A plate carrier is clipped to a rail, stands on two feet and is pushed along by a belt-driven transport through one pin, yet the user must be able to tilt the carrier and lift it away. The pin sits in a 4.5 mm hole through the carrier's 8 mm plate. Below that plate, after a gap of 1 mm, lies the transport's 7 mm thick top with a slot 4.05 mm wide and 11 mm long, its length square to the travel. The push is 26 N at most, in both directions, and play shows up directly as error under the washing tubes. Saline drips on it. We need 400 a year.

Close fit and free tilting contradict each other for a straight pin, so the end is a ball. At 4 mm it has only 0.05 mm of play in the slot, at any angle. Its centre lies 4.5 mm below the carrier, halfway down the transport's top.

Above the ball a 2.5 mm neck gives the slot's edge room, so the pin can lean along the travel as the carrier comes off: about 8 degrees with the ball at full depth, where the cone under the shank meets that edge, and more as it rises. The carrier needs less, for it touches the end of the transport's top, 43 mm from the pin, at 1.3 degrees with the ball at full depth and at 6 degrees with the ball's centre level with the slot's upper edge. The neck is the weak section: 26 N x 3.5 mm on 1.53 mm³ makes 59 MPa, which stainless 303 bears easily.

The shank is 4.525 mm across, a press fit in the carrier. A head, 6 mm wide and 1 mm thick, stops on the carrier's top and sets the ball's height. Ball, neck and shank are turned in one go from bar, which stays as the head, and the pin is passivated.

CAD program (CadQuery, mm):

```python
"""Drive pin. Its ball drives with only 0.05 mm of play, and its neck lets the carrier tilt as it is snapped on or lifted off."""

import math
import cadquery as cq

RAIL_Z = 85.5
TRANSPORT_ROOF = 6.5
TRANSPORT_TOP = 13.5
DRIVE_PIN_D, DRIVE_PIN_HEAD, DRIVE_BALL, DRIVE_NECK, DRIVE_TAPER = 4.5, (6, 1), 4, 2.5, 30
DRIVE_BALL_Z = RAIL_Z + (TRANSPORT_ROOF + TRANSPORT_TOP) / 2
CARRIER_Z = 100
CARRIER_T = 8
PIN_PRESS = 0.025


def tan(degrees):
    return math.tan(math.radians(degrees))


def drive_pin_outline():
    """(radius, z) corners from where the neck leaves the ball to the head's rim; z = 0 is the ball's centre."""
    ball, neck, shank, under = DRIVE_BALL / 2, DRIVE_NECK / 2, (DRIVE_PIN_D + PIN_PRESS) / 2, CARRIER_Z - DRIVE_BALL_Z
    r, z = ball * math.cos(math.radians(DRIVE_TAPER)), ball * math.sin(math.radians(DRIVE_TAPER))
    return [(r, z), (neck, z + (r - neck) / tan(DRIVE_TAPER)), (neck, under - 1), (shank, under), (shank, under + CARRIER_T), (DRIVE_PIN_HEAD[0] / 2, under + CARRIER_T)]


corners, tip = drive_pin_outline(), (0, -DRIVE_BALL / 2)
rim, top = corners[-1][0], corners[-1][1] + DRIVE_PIN_HEAD[1]
pin = (
    cq.Workplane("XZ")
    .moveTo(*tip)
    .threePointArc((DRIVE_BALL / 2, 0), corners[0])
    .polyline([*corners[1:], (rim, top), (0, top)], includeCurrent=True)
    .close()
    .revolve(360, (0, 0, 0), (0, 1, 0))
)

result = pin
```
